Design the end that a patient puts between the lips when using a breathing exerciser. It plugs into a soft hose and is pulled out for washing.

- Hose cuff: stock EVA, 21 mm deep, bore 18.95 mm at its mouth and narrowing 1:40 inward. The innermost 6 mm must stay empty, because a parking notch squeezes the cuff there.
- The joint bears a 10 N pull but comes apart by hand.
- A bought polypropylene mesh disc, 17 mm across and 0.3 mm thick, is fixed for good at the hose end, where the breath presses it onto its seat.
- Breaths of about 370 mL/s, inward; no more than 20 Pa lost to speed in the narrowest place.
- Comfortable for weak lips to seal on, with no sharp edges.
- Warm water and soap, daily.
- 500,000 a year, low cost.

Polypropylene stands the washing and lets the mesh be heat-sealed to its own kind. The shank starts at 19 mm and grows 1:40 over the 15 mm that enter the cuff, which stretches about 0.4 mm to grip it. A ring 0.2 mm proud, 3 mm from the tip, adds hold. Nothing would stop a plain shank at 15 mm: a firm push would take it up to 6 mm further, into the part of the cuff that must stay empty. So a collar 1 mm proud and 1.5 mm wide starts 15 mm from the tip, for the cuff's mouth to meet. Its edges are rounded to 0.3 mm.

Lips close more easily on a flat shape than on a round one, so the shank flattens into a blade of 27 × 10.5 mm, ending in a rounded bead 0.8 mm proud. The whole is 83 mm long. The bore's rim would be a sharp edge at the lips if left square, so it has a radius of 0.5 mm. If the round shank ended where its two flattening slopes reach the blade's height, 26 mm from the lips, it would leave four square ledges, up to 0.3 mm proud of the blade. So it runs on for 2 mm under the same slopes, which bring it down flush with the blade in 1.1 mm.

A single core can't form a bore that is round at one end and wide and flat at the other. Two cores meet at a throat 53 mm from the hose end, and the bore widens from there both ways. The throat has 84 mm², so 370 mL/s passes at 4.4 m/s, a velocity head of 12 Pa.

The mesh lies in a seat 17.2 mm wide and 0.6 mm deep. The injection gate is on the shank's end, hidden by the cuff.

CAD program (FreeCAD, mm):

```python
"""Mouthpiece. Round shank, flat blade and a bead for the lips, along z."""

import FreeCAD as App
import Part
from FreeCAD import Vector
from math import radians, tan

FINE_DRAFT = 0.6
SPIGOT_D = 19
SPIGOT_TAPER = 1 / 40
RING_FROM_TIP, RING_R, RING_H = 3, 1, 0.2  # a ring on the mouthpiece's shank holds the cuff
MOUTH_L, SHANK_L, RAMP_L, BLADE_W, BLADE_H, BEAD, BEAD_L = 83, 38, 19, 27, 10.5, 0.8, 2.5
FLARE_START, FLARE_END = 44, 62
MOUTH_WALL, THROAT, SHANK_BORE = 1.4, 53, 15.8
SHANK_IN = 15  # it ends short of the notch, where the cuff is free to give
COLLAR_H, COLLAR_W, COLLAR_EDGE_R = 1, 1.5, 0.3  # a collar stops the cuff's mouth at SHANK_IN
RUN_OUT = 2  # the round shank runs on under the ramps, which bring it flush with the blade
RIM_R = 0.5  # rounds the bore's rim at the lips
SEAT_D = 17.2
SEAT_DEEP = 0.6


def slope(angle):
    return tan(radians(angle))


def turned(profile):
    """A solid turned about z from a closed profile of (radius, z) points."""
    points = [Vector(x, 0, z) for x, z in profile]
    face = Part.Face(Part.makePolygon(points + points[:1]))
    return face.revolve(Vector(0, 0, 0), Vector(0, 0, 1), 360)


def ramps(start, r):
    """Two wedges that flatten a round shank of radius r, from start on."""
    drop, run = (SPIGOT_D - BLADE_H + 1) / 2 / RAMP_L, 1.5 * RAMP_L
    points = [
        Vector(-SPIGOT_D, r + run * drop, start - run),
        Vector(-SPIGOT_D, r + run * drop, start + run),
        Vector(-SPIGOT_D, r - run * drop, start + run),
    ]
    wedge = Part.Face(Part.makePolygon(points + points[:1])).extrude(Vector(2 * SPIGOT_D, 0, 0))
    return wedge.fuse(wedge.mirror(Vector(0, 0, 0), Vector(0, 1, 0)))


def slot(z, w, h):
    """The outline of a slot with round ends, w wide over all and h high."""
    r = h / 2
    x = w / 2 - r
    return Part.Wire([
        Part.LineSegment(Vector(-x, r, z), Vector(x, r, z)).toShape(),
        Part.Arc(Vector(x, r, z), Vector(x + r, 0, z), Vector(x, -r, z)).toShape(),
        Part.LineSegment(Vector(x, -r, z), Vector(-x, -r, z)).toShape(),
        Part.Arc(Vector(-x, -r, z), Vector(-x - r, 0, z), Vector(-x, r, z)).toShape(),
    ])


def slot_loft(sections):
    """A ruled loft through slots, each given as (z, width, height)."""
    return Part.makeLoft([slot(z, w, h) for z, w, h in sections], True, True)


def round_ends(solid, r):
    """Fillets the edges of the solid's two flat ends."""
    return solid.makeFillet(r, [e for e in solid.Edges if e.BoundBox.ZLength < 0.01])


def mouth_bores():
    """The two halves of the mouthpiece's bore, each widening from the throat to its own end. The shank's has the screen's seat."""
    wide = SHANK_BORE / 2
    narrow = wide - THROAT * slope(FINE_DRAFT)
    shank = turned([
        (0, 0),
        (SEAT_D / 2, 0),
        (SEAT_D / 2, SEAT_DEEP),
        (wide - SEAT_DEEP * slope(FINE_DRAFT), SEAT_DEEP),
        (narrow, THROAT),
        (0, THROAT),
    ]).cut(ramps(SHANK_L, wide - SHANK_L * slope(FINE_DRAFT)))
    blade = slot_loft([
        (THROAT, 2 * narrow - 1, BLADE_H - 0.8 - 2 * MOUTH_WALL),
        (FLARE_END, BLADE_W - 2 - 2 * MOUTH_WALL, BLADE_H - 0.5 - 2 * MOUTH_WALL),
        (MOUTH_L, BLADE_W - 2 * MOUTH_WALL, BLADE_H - 2 * MOUTH_WALL),
    ])
    return shank, blade


r = (SPIGOT_D + SHANK_IN * SPIGOT_TAPER) / 2
tip_chamfer = 0.3
body = turned([
    (0, 0),
    (SPIGOT_D / 2 - tip_chamfer, 0),
    ((SPIGOT_D + tip_chamfer * SPIGOT_TAPER) / 2, tip_chamfer),
    (r, SHANK_IN),
    (r, SHANK_L + RAMP_L + RUN_OUT),
    (0, SHANK_L + RAMP_L + RUN_OUT),
])
ring = Part.makeTorus(
    (SPIGOT_D + RING_FROM_TIP * SPIGOT_TAPER) / 2 + RING_H - RING_R,
    RING_R,
    Vector(0, 0, RING_FROM_TIP),
)
collar = round_ends(
    Part.makeCylinder(r + COLLAR_H, COLLAR_W, Vector(0, 0, SHANK_IN)),
    COLLAR_EDGE_R,
)
blade = slot_loft([
    (FLARE_START, SPIGOT_D - 1, BLADE_H - 0.8),
    (FLARE_END, BLADE_W - 2, BLADE_H - 0.5),
    (MOUTH_L - BEAD_L / 2, BLADE_W, BLADE_H),
])
bead = round_ends(
    Part.Face(slot(MOUTH_L, BLADE_W + 2 * BEAD, BLADE_H + 2 * BEAD)).extrude(Vector(0, 0, -BEAD_L)),
    BEAD - 0.1,
)
shank_bore, blade_bore = mouth_bores()
mouthpiece = (
    body.fuse(ring)
    .fuse(collar)
    .cut(ramps(SHANK_L, r))
    .fuse(blade)
    .fuse(bead)
    .cut(shank_bore)
    .cut(blade_bore)
)
# Only the bore's rim lies wholly in this box; the bead's outer edges are wider
rim_box = App.BoundBox(
    -BLADE_W / 2, -BLADE_H / 2, MOUTH_L - 0.1,
    BLADE_W / 2, BLADE_H / 2, MOUTH_L + 0.1,
)
rim = [e for e in mouthpiece.Edges if rim_box.isInside(e.BoundBox)]
mouthpiece = mouthpiece.makeFillet(RIM_R, rim)

result = mouthpiece
Part.show(result)
```
